- Top rear member of an extruder's cabinet frame. It ties four posts together and holds the rear wall's upper edge.
- Distances run from its left end; the frame is 2396 mm long. The other members are 40 mm square.
- Posts stand under it at 20, 975, 1684 and 2376. Cross members meet its front face at the last three.
- Roof sheets lie on its top face.
- Rear wall: flat on the rear face, eight M6 screws from 58 at a pitch of 330, 4 mm above mid-height.
- Door-switch brackets underneath: pairs of M6 screws 44 apart, centred at 128, 1079 and 1780, 6 mm forward of the middle.
- Earth studs on the front face at 628, 1579 and 2280.
- Loads: wall and doors, about 45 kg, shared with posts and sill; part of a 53 kg feeder and 40 kg of switchgear through the cross members.
- 12 a year.

The rail has to bridge four posts and offer 14 M6 threads on two of its faces. I saw it from 40 × 40 × 3 tube in 304, so its faces lie flush with the posts and cross members and can be welded all round.

Feeder and switchgear press only over posts and hardly bend it. If the longest bay, 955 mm, carried the whole rear wall, that would be 441 N × 955 / 8 = 53 Nm, or about 13 MPa at a section with a nut hole.

Nobody can hold a nut inside a closed tube, so the threads are rivet nuts in 9 mm holes. These are countersunk to 12 mm, so the nuts' heads lie flush and wall and brackets seat flat. Near 1050 a rear nut and a bracket nut are only 9 mm apart along the rail. The rear one ends 14 mm in, which leaves 7.5 mm between them from front to back.

The part in FreeCAD (millimetres):

```python
"""Rear top rail. The interlocks' brackets hang under it."""

import FreeCAD as App
import Part
from FreeCAD import Vector

LENGTH, DEPTH, TOP, SKIRT = 2400, 720, 1180, 125
SKIN = 2
TUBE = 40
TUBE_WALL = 3
TUBE_R = 4
HALF = TUBE / 2
REAR_Y = DEPTH - SKIN - HALF
BASE_Z = SKIRT + HALF
TOP_RAIL_Z = TOP - SKIN - HALF
LONG_RAIL = LENGTH - 2 * SKIN
DOOR_X = (380, 1331, 2032)
INTERLOCK_AT = (250, 448)
BRACKET_SCREWS = [(-22, -28), (22, -28)]
REAR_SCREW_X, REAR_SCREW_PITCH, REAR_SCREW_Z = 60, 330, (BASE_Z - 4, TOP_RAIL_Z + 4)
REAR_SCREWS = [(x, z) for x in range(REAR_SCREW_X, LENGTH, REAR_SCREW_PITCH) for z in REAR_SCREW_Z]
RIVET_NUT = {5: (7, 10, 12, 7), 6: (9, 12, 14, 8)}  # hole, countersunk head, length as set, length of thread


def rounded_bar(length, width, radius):
    bar = Part.makeBox(length, width, width, Vector(0, -width / 2, -width / 2))
    return bar.makeFillet(radius, [e for e in bar.Edges if e.BoundBox.XLength > length / 2])


def countersunk(diameter, depth, mouth, inward):
    """A cone of 45 degrees that narrows to the diameter at its end."""
    return Part.makeCone(diameter / 2 + depth, diameter / 2, depth, mouth, inward)


def bored(diameter, depth, mouth, inward, lead):
    """A seat with its lead-in."""
    seat = Part.makeCylinder(diameter / 2, depth, mouth, inward)
    return seat.fuse(countersunk(diameter - 0.4, lead + 0.2, mouth, inward))


def rivet_nut_holes(size, depth, mouths, inward):
    body, head, *_ = RIVET_NUT[size]
    return [bored(body, depth, mouth, inward, (head - body) / 2) for mouth in mouths]


def make_frame_tube(length, holes):
    """Square tube along X; holes take rivet nuts in its rear wall."""
    tube = rounded_bar(length, TUBE, TUBE_R)
    tube = tube.cut(rounded_bar(length, TUBE - 2 * TUBE_WALL, TUBE_R - TUBE_WALL))
    mouths = [Vector(x, HALF, z) for x, z in holes]
    return tube.cut(rivet_nut_holes(6, HALF, mouths, Vector(0, -1, 0)))


def make_rear_rail(height):
    return make_frame_tube(LONG_RAIL, [(x - SKIN, z - height) for x, z in REAR_SCREWS if abs(z - height) < HALF])


bracket_holes = [
    Vector(door - INTERLOCK_AT[0] + x - SKIN, DEPTH + y - REAR_Y, -HALF)
    for door in DOOR_X
    for x, y in BRACKET_SCREWS
]
result = make_rear_rail(TOP_RAIL_Z).cut(rivet_nut_holes(6, HALF, bracket_holes, Vector(0, 0, 1)))
Part.show(result)
```
